Two pivots of a tabletop device each have a friction screw in a well, and this part closes the well but must prise out with a blade, many times over, when the friction is reset. Going down from the hub's face there is a recess 13.8 across and 1.3 deep, then a bore of 11 to a depth of 12.2, with a groove that opens at 45° from depth 9.35 to 12.4 across at 10.05 and ends square at 11.25; inside stand a screw head 7.6 across, up to 1.7 below the face, and a washer 9 across whose top is 11.4 down. Only fingers touch it, indoors, and 200 are needed a year.

A cap that comes out again needs a snap that slopes both ways. Three slits across the skirt leave six fingers, 0.8 thick and 8.7 long from the cap to the barb. To pass the bore each bends in by 0.5, a strain of about 3 × 0.8 × 0.5 / (2 × 8.7²) = 0.8% if they were flat. They are curved, which puts their inner corners 0.62 from the neutral axis instead of 0.4, so it comes to 0.8 × 0.62 / 0.4 = 1.2%. Sintered PA12 takes that repeatedly, and there are no layers across the fingers to part as in a filament print.

The barbs are 12 across and slope at 45° on the side that holds, so a firm pull frees them. The fingers leave 9.1 inside for the screw head and end 0.4 above the washer. The face is 13.2 across and stands 1.5 proud, with a 0.3 gap round it. That gap gives the blade no hold: a common knife blade is 0.4 to 0.6 thick, and below the hub's face the cap's side runs straight down to the recess's floor, with no edge to lift. So the cap has a slot in its side 6 wide, 0.7 high and 1.5 deep, level with the hub's face, where a blade can slide in and lever. A cap that stood only 0.5 proud would have no room for the slot; this one keeps 0.8 above it.

The part in CadQuery (millimetres):

```python
"""Hub cap; z = 0 is its own face, 1.5 above the hub's, and the fingers point down."""

import cadquery as cq

PLAY = 0.3
HUB_WELL_D = 11
HUB_CAP_D = 13.2
HUB_CAP_T, HUB_CAP_PROUD = 2.8, 1.5
PRISE_SLOT = (1.5, 6, 0.7)  # depth, width and height; it takes a knife blade, 0.4 to 0.6 thick
BARB, BARB_DEPTH, FINGER_T = 0.5, 11.5, 0.8  # the cap's catch slopes both ways, so that it can be prised out to set the friction

plug, tip, end = HUB_WELL_D / 2 - 0.15, HUB_WELL_D / 2 + BARB, -BARB_DEPTH - 1
cap = (
    cq.Workplane("XZ")
    .polyline([(0, 0), (HUB_CAP_D / 2 - PLAY, 0), (HUB_CAP_D / 2, -PLAY), (HUB_CAP_D / 2, -HUB_CAP_T), (plug, -HUB_CAP_T), (plug, tip - plug - BARB_DEPTH),
               (tip, -BARB_DEPTH), (plug, end), (plug - FINGER_T, end), (plug - FINGER_T, -HUB_CAP_T), (0, -HUB_CAP_T)])
    .close()
    .revolve(360, (0, 0), (0, 1))
)

slit = cq.Workplane("XY", origin=(0, 0, -HUB_CAP_T)).rect(HUB_CAP_D, 1.2).extrude(-BARB_DEPTH)
for angle in (0, 60, 120):  # slits leave six spring fingers
    cap = cap.cut(slit.rotate((0, 0, 0), (0, 0, 1), angle))

# the blade's slot, whose floor is level with the hub's face
prise_slot = (
    cq.Workplane("XY", origin=(HUB_CAP_D / 2, 0, -HUB_CAP_PROUD))
    .rect(2 * PRISE_SLOT[0], PRISE_SLOT[1])
    .extrude(PRISE_SLOT[2])
)

result = cap.cut(prise_slot)
```
